The sliding leg frame of a folding table has a dowel at its head and needs one more cross-piece to keep its two legs parallel. This frame alone stops the table swaying sideways.

The legs' inner faces must be 360 mm apart. Each leg is 35 mm wide and has two 8 mm holes, 11 mm deep, on its centre line and 19 mm apart, for glued pins 30 mm long. Their midpoint is 46 mm below the legs' crossing. Folded, that point lies 369 mm from the top's hinge edge and 17.5 mm off the underside; a block on the underside ends at 339 mm, and the legs fill a depth of 35 mm.

A loaded table takes a sideways push of about 60 N before it tips. We build 2,400 of these frames a year.

Sway tries to turn each leg against the end of this piece, so the joint should be long in the direction of the leg. I use a 35 x 16 mm oak bar with its 35 mm side along the leg. Folded, it clears the block by about 13 mm and lies 9.5 mm off the underside, inside the legs' depth.

The ends are sawn square at 360 mm and butt on the legs, so the saw stop sets the frame's width. Butted ends also keep the frame square while the glue dries.

End grain glues poorly. Each end therefore has two 8 mm holes for the pins, 19 mm apart, which also stop it turning. They are 21 mm deep before the drill point: 20 mm for the pin and 1 mm for glue. A jig bores them to match the legs. The long edges are rounded 3 mm, as moulded.

CAD program (CadQuery, mm):

```python
"""Stretcher. Its ends butt on the inner legs, and so set the frame's width and keep it square."""

import cadquery as cq

LEG_W = 35
LEG_T = 16
LEG_ROUND = 3
LEG_SPAN = 428  # over the table's other two legs, which cross this frame's legs on the outside
GLUE_ROOM = 1
PIN_D, PIN_L, PIN_PITCH, PIN_IN_LEG = 8, 30, 19, 10  # two beech pins in each end of the stretcher
SPACER_T = 2
SIDES = (-1, 1)
OUTER_X = LEG_SPAN / 2 - LEG_T
INNER_X = OUTER_X - SPACER_T - LEG_T
PIN_HOLES = [s * PIN_PITCH / 2 for s in SIDES]


def pointed(d, depth):
    """A blind hole with a drill's point."""
    return (
        cq.Workplane("XZ")
        .polyline([(0, 0), (d / 2, 0), (d / 2, -depth), (0, -depth - 0.3 * d)])
        .close()
        .revolve(360, (0, 0, 0), (0, 1, 0))
    )


def bar(width, height, radius, length):
    """Moulded stock, lying along x on z = 0."""
    return (
        cq.Workplane("XY")
        .box(length, width, height, centered=(True, True, False))
        .edges("|X")
        .fillet(radius)
    )


stretcher = bar(LEG_W, LEG_T, LEG_ROUND, 2 * INNER_X)
for s in SIDES:
    hole = pointed(PIN_D, PIN_L - PIN_IN_LEG + GLUE_ROOM).rotate((0, 0, 0), (0, 1, 0), s * 90)
    for y in PIN_HOLES:
        stretcher = stretcher.cut(hole.translate((s * INNER_X, y, LEG_T / 2)))

result = stretcher
```
